- Carries one end of a fixed gear pin in a servo's plastic case. There is one at each end of the pin, so 100,000 a year.
- Pin: hardened, 1.5 mm across. It must slide in and out by hand, with little shake, for gear changes.
- Seat: a flat-floored hole in glass-filled nylon, 4.00 mm across and 1.7 mm deep, with a 0.2 mm lead-in. The part stays in it when the pin is pulled.
- Gears on the pin bear endways on the part's free face, which stands 0.3 mm above the seat's mouth.
- Side load at the worse end: 167 N at stall, for seconds, and a third of that lasting.
- Greased, dry.

The pin alone would press on the nylon with 167 / (1.5 × 1.7) = 65 MPa. A 4 mm bush spreads that load: about 1.3 mm of its length bears between the chamfers, so the nylon sees 167 / (4 × 1.3) = 32 MPa at stall and a third of that lasting.

Brass suits both jobs, as a seat for the hard pin and as a greased thrust face for steel gears. The bush is 2 mm long, which fills the seat and leaves the 0.3 mm standing out.

Its outside is 4.03 mm, a light press that keeps it in the nylon when the pin is drawn. The bore is reamed to 1.51 mm, so the pin slides with 0.01 mm of play. Outside and bore are turned in one holding, to run true to each other. Both ends are chamfered alike, so it cannot go in the wrong way round.

The model, in CadQuery:

```python
"""Pin bush. Alike at both ends; its face is the gears' thrust washer too."""

import cadquery as cq

PIN_CHAMFER = 0.15
BUSH_D, BUSH_L, BUSH_BORE, BUSH_PRESS = 4, 2, 1.51, 0.03  # the middle pin slides into a brass bush at each end
BREAK = 0.1  # half the chamfer on the bush's outside edges


def bore_profile(d, height, top=BREAK, bottom=BREAK):
    """A through bore with chamfered mouths, from its top down."""
    r = d / 2
    return [(r + top, height), (r, height - top), (r, bottom), (r + bottom, 0)]


def bush_outside():
    r = (BUSH_D + BUSH_PRESS) / 2
    return [(r - 2 * BREAK, 0), (r, 2 * BREAK), (r, BUSH_L - 2 * BREAK), (r - 2 * BREAK, BUSH_L)]


points = [*bush_outside(), *bore_profile(BUSH_BORE, BUSH_L, PIN_CHAMFER, PIN_CHAMFER)]

result = cq.Workplane("XZ").polyline(points).close().revolve(360, (0, 0, 0), (0, 1, 0))
```
